- Side wall of the sealed hull of an outdoor load carrier; it carries two wheel units. 48 a year, left and right.
- Datum: mid-length, at ground level.
- A bent 6 mm aluminium sheet closes nose, floor and tail: 760 long, 136 to 562 high, corners bevelled by 52. A 15 mm frame, 590 long, lies on top from 549 up and carries the lid. Cross walls fill ±150 to ±156, with tabs 100 long at height 260. All join permanently and watertight.
- Wheel units at ±276, height 205: spigot 111.6 with O-ring, flange 154, cut flat 64 below the axle, eight M10 on a 134 circle, from -50 degrees every 40.
- Hatches at ±192, height 493: 292 x 92 with round ends, 24 M4 screws 38 from the centre line, 25 apart and every 45 degrees round the ends, sealed by 2 mm cord; blocks 76 x 59 reach inside.
- Inside, a resistor 240 x 100 at height 290 sheds heat; four M6 at 200 x 70.
- Each wheel unit brings 2,950 N and 1,000 N m of bending.

Wheel bending and M10 threads call for thick metal only around the bores, so I rout the wall from 20 mm 6061-T6 plate, which also welds to its aluminium neighbours. The outer face is skimmed to 18.5 in the set-up that cuts the cord grooves, so these are 1.6 deep all round.

Full thickness stays in 160 mm seats round the axles and under the hatches. Ribs 16 wide tie each hatch seat to its axle seat. Between them, 8 mm pockets leave 10.5. The resistor sits in a 1.5 mm recess inside, which still leaves 9 and draws off its heat.

A 3 mm rebate locates sheet and frame, and slots take the cross walls' tabs, so the hull jigs itself for welding. The bores are 112, which gives the spigot 0.4 of play for weld distortion, with a 1 mm cone to lead the O-ring in. Everything mirrors about mid-length, so one plate serves both sides.

The model, in CadQuery:

```python
"""Side plate. Inner face on z = 0; the same plate serves both sides."""

import math
import cadquery as cq

WHEELBASE = 552
TYRE_D = 410
AXLE_Y, AXLE_Z = WHEELBASE / 2, TYRE_D / 2
HULL_L = 760
HULL_BOTTOM = 136
HULL_TOP = 562
HULL_BEVEL, HULL_EDGE_R = 52, 6
SIDE_T, SHELL_T, SHELL_BEND_R = 18.5, 6, 9
REBATE = 3
WELD_PLAY = 0.3
WELD_CHAMFER = 3  # on the side plates' top edge, for the seam that is dressed flush under the lid
POCKET_L, POCKET_BOTTOM, POCKET_TOP, POCKET_DEEP, POCKET_R = 684, 162, 534, 8, 9
RIB_W, HATCH_SEAT_R, AXLE_SEAT_D = 16, 48, 160
FRAME_T = 15
BULKHEAD_Y = 150
BULKHEAD_TAB_L, BULKHEAD_TAB_Z = 100, 260
CORD_R = 32.75
CORD_GROOVE_W = 2.5
CORD_GROOVE_DEEP = 1.6
HATCH_Y = 192
HATCH_Z = 493
HATCH_SPAN = 200
HATCH_SCREW_R, HATCH_PITCH, HATCH_WINDOW_R = 38, 25, 30
HATCH_TAP = 9
LID_GAP = 2
LID_Z = HULL_TOP + LID_GAP
FRAME_Z = LID_Z - FRAME_T
SPIGOT_D = 112
BORE_LEAD = 1
FLANGE_CIRCLE, FLANGE_ANGLES = 134, range(-50, 231, 40)
RESISTOR_L = 240
RESISTOR_H = 100
RESISTOR_Z = 290
RESISTOR_R = 9
RESISTOR_HOLES = (200, 70)
RESISTOR_SEAT, RESISTOR_PLAY = 1.5, 0.5  # its pocket in the side plate, which takes its heat
PITCH = {3: 0.5, 4: 0.7, 5: 0.8, 6: 1, 8: 1.25, 10: 1.5, 12: 1.75}
TAP_DRILL = {3: 2.5, 4: 3.3, 5: 4.2, 6: 5, 8: 6.8, 10: 8.5, 12: 10.2, 16: 14.5}
CLEAR = {3: 3.4, 4: 4.5, 5: 5.5, 6: 6.6, 8: 9, 10: 11, 12: 13}
SIDES = (1, -1)


def polar(radius, angle):
    return radius * math.cos(math.radians(angle)), radius * math.sin(math.radians(angle))


def corners_of(width, length):
    return [(sx * width / 2, sy * length / 2) for sx in SIDES for sy in SIDES]


def around(centres, points):
    return [(cx + x, cy + y) for cx, cy in centres for x, y in points]


HATCH_CENTRES = [(s * HATCH_Y, HATCH_Z) for s in SIDES]
AXLE_CENTRES = [(s * AXLE_Y, AXLE_Z) for s in SIDES]
HATCH_HOLES = [(x, s * HATCH_SCREW_R) for s in SIDES for x in range(-HATCH_SPAN // 2, HATCH_SPAN // 2 + 1, HATCH_PITCH)]
HATCH_HOLES += [(s * (HATCH_SPAN / 2 + polar(HATCH_SCREW_R, a)[0]), polar(HATCH_SCREW_R, a)[1]) for s in SIDES for a in (-45, 0, 45)]
FLANGE_HOLES = [polar(FLANGE_CIRCLE / 2, a) for a in FLANGE_ANGLES]
RESISTOR_SCREWS = around([(0, RESISTOR_Z)], corners_of(*RESISTOR_HOLES))


def tap_blind(places, d, depth):
    """A thread at its major diameter, with the core hole running on below it."""
    return places.cboreHole(TAP_DRILL[d], d, depth, depth + 2 * PITCH[d])


def hull(height, inset=0):
    """The hull from the side: length along x, height above the floor along y."""
    a, b = HULL_L / 2, HULL_L / 2 - HULL_BEVEL
    half = [(b, HULL_BOTTOM), (a, HULL_BOTTOM + HULL_BEVEL), (a, HULL_TOP - HULL_BEVEL), (b, HULL_TOP)]
    outline = cq.Workplane("XY").polyline(half + [(-x, y) for x, y in half[::-1]]).close()
    if inset:
        outline = outline.offset2D(-inset, "intersection")
    return outline.extrude(height).edges("|Z").fillet(SHELL_BEND_R + SHELL_T - inset)


def side_pockets():
    """The sunk fields between hatch seats, ribs and axle seats."""
    top = cq.Workplane("XY", origin=(0, 0, SIDE_T))
    low_h = HATCH_Z - HATCH_SEAT_R - POCKET_BOTTOM
    high_h = POCKET_TOP - POCKET_BOTTOM
    low = top.center(0, POCKET_BOTTOM + low_h / 2).rect(POCKET_L, low_h).extrude(-POCKET_DEEP)
    high = (
        cq.Workplane("XY", origin=(0, POCKET_BOTTOM + high_h / 2, SIDE_T))
        .rect(2 * HATCH_Y - HATCH_SPAN, high_h)
        .extrude(-POCKET_DEEP)
    )
    hatch_seats = (
        cq.Workplane("XY")
        .pushPoints(HATCH_CENTRES)
        .slot2D(HATCH_SPAN + 2 * HATCH_SEAT_R, 2 * HATCH_SEAT_R)
        .extrude(SIDE_T + 1)
    )
    # round above the axle, straight down past the pocket's lower edge
    axle_seats = (
        cq.Workplane("XY")
        .center(0, -AXLE_SEAT_D / 4)
        .pushPoints(AXLE_CENTRES)
        .slot2D(1.5 * AXLE_SEAT_D, AXLE_SEAT_D, 90)
        .extrude(SIDE_T + 1)
    )
    fields = low.union(high).cut(hatch_seats).cut(axle_seats)
    for (hx, hy), (ax, ay) in zip(HATCH_CENTRES, AXLE_CENTRES):
        rib = (
            cq.Workplane("XY")
            .center((hx + ax) / 2, (hy + ay) / 2)
            .slot2D(math.hypot(hx - ax, hy - ay) + RIB_W, RIB_W, math.degrees(math.atan2(hy - ay, hx - ax)))
            .extrude(SIDE_T + 1)
        )
        fields = fields.cut(rib)
    return (
        fields.faces(">Z")
        .wires()
        .toPending()
        .offset2D(-POCKET_R)
        .offset2D(POCKET_R)
        .extrude(-POCKET_DEEP, combine=False)
    )


def side_land():
    """What the rebate leaves of the inner face: the shell lies round it, the top frame on it."""
    frame = cq.Workplane("XY").center(0, FRAME_Z + FRAME_T / 2).rect(HULL_L, FRAME_T).extrude(REBATE)
    return hull(REBATE, SHELL_T + WELD_PLAY).cut(frame)


def tab_slots():
    wide = SHELL_T + 2 * WELD_PLAY
    return (
        cq.Workplane("XY")
        .pushPoints([(s * (BULKHEAD_Y + SHELL_T / 2), BULKHEAD_TAB_Z) for s in SIDES])
        .slot2D(BULKHEAD_TAB_L + wide, wide, 90)
        .extrude(REBATE)
    )


def resistor_seat():
    return (
        cq.Workplane("XY")
        .center(0, RESISTOR_Z)
        .rect(RESISTOR_L + 2 * RESISTOR_PLAY, RESISTOR_H + 2 * RESISTOR_PLAY)
        .extrude(RESISTOR_SEAT)
        .edges("|Z")
        .fillet(RESISTOR_R)
    )


weld_chamfer = (
    cq.Workplane("YZ")
    .center(HULL_TOP, REBATE)
    .polygon(4, 2 * WELD_CHAMFER)
    .extrude(HULL_L / 2, both=True)
)

plate = (
    hull(SIDE_T)
    .faces(">Z")
    .edges()
    .fillet(HULL_EDGE_R)
    .cut(side_pockets())
    # rebate and slots that locate the welded pieces
    .cut(hull(REBATE, -1).cut(side_land()))
    .cut(tab_slots())
    .cut(weld_chamfer)
    .cut(resistor_seat())
)

plate = (
    plate.faces(">Z")
    .workplane(origin=(0, 0, SIDE_T))
    .pushPoints(RESISTOR_SCREWS)
    .hole(CLEAR[6])
    .pushPoints(HATCH_CENTRES)
    .slot2D(HATCH_SPAN + 2 * HATCH_WINDOW_R, 2 * HATCH_WINDOW_R)
    .cutThruAll()
    # grooves of the hatches' seals
    .pushPoints(HATCH_CENTRES)
    .slot2D(HATCH_SPAN + 2 * CORD_R + CORD_GROOVE_W, 2 * CORD_R + CORD_GROOVE_W)
    .pushPoints(HATCH_CENTRES)
    .slot2D(HATCH_SPAN + 2 * CORD_R - CORD_GROOVE_W, 2 * CORD_R - CORD_GROOVE_W)
    .cutBlind(-CORD_GROOVE_DEEP)
    .pushPoints(AXLE_CENTRES)
    .cskHole(SPIGOT_D, SPIGOT_D + 2 * BORE_LEAD, 90)  # leads the O-ring in
    .pushPoints(around(AXLE_CENTRES, FLANGE_HOLES))
    .hole(10)
)
plate = tap_blind(plate.pushPoints(around(HATCH_CENTRES, HATCH_HOLES)), 4, HATCH_TAP)

result = plate
```
